We need the sound absorber for a vacuum ejector's exhaust. About 87 L/min of air reaches a pocket in the body's side through a 7 mm hole and leaves through a slotted grille. Datum: the body's side face at the pocket's centre. The pocket's mouth is 35 × 15 mm with 2 mm corners, and its walls close in slightly with depth. The grille's inner face lies 1.5 mm below the datum. Two round posts, about 2 mm in radius at the top, stand 8.75 mm either side of the centre along the pocket's length and stop 3.2 mm below the datum. The grille has two legs reaching down into the pocket at mid-length, each 4 mm wide and lying 6.2 to 7.1 mm either side of the centre line. The absorber must not rattle or let air round it. Air is clean and oil-free, 5 to 50 °C. Quantity: 20,000 a year.

Felt slows the exhaust by spreading it. The air enters at 1.45 L/s through 38 mm², about 38 m/s. Over the felt's free area of some 480 mm² the average is 3 m/s. That is why it covers the whole pocket and not just the hole.

Its outline is 34.8 × 14.8 mm with 2 mm corners, 0.2 under the pocket's mouth, so that it drops in yet leaves hardly any way round the edge. Two notches, 4 mm wide and 1.2 deep, let the grille's legs pass.

It is 2 mm thick. Between posts and grille there is 1.7 mm, so it is squeezed by 15% at both posts and held without glue. It can then be replaced.

The shape is flat with a plain outline, so it is die cut from sheet in one stroke. How much noise it takes away has to be measured.

The model, in build123d:

```python
"""Silencer felt, drawn unsqueezed. Its inner face is at z = 0, 3.5 mm below the datum, and z points out of the pocket."""

from build123d import *

WALL = 1.5
GRILLE_L = 38
GRILLE_H = 18
MUFFLER_L, MUFFLER_H, FELT_T = GRILLE_L - 2 * WALL, GRILLE_H - 2 * WALL, 2
LEG_W = 4
LEG_T = 0.9
LEG_OUT = 7.1

with BuildPart() as felt:
    with BuildSketch():
        RectangleRounded(MUFFLER_L - 0.2, MUFFLER_H - 0.2, 2)
        with GridLocations(0, MUFFLER_H, 1, 2):
            Rectangle(LEG_W, MUFFLER_H - 2 * (LEG_OUT - LEG_T), mode=Mode.SUBTRACT)
    extrude(amount=FELT_T)

result = felt.part
```
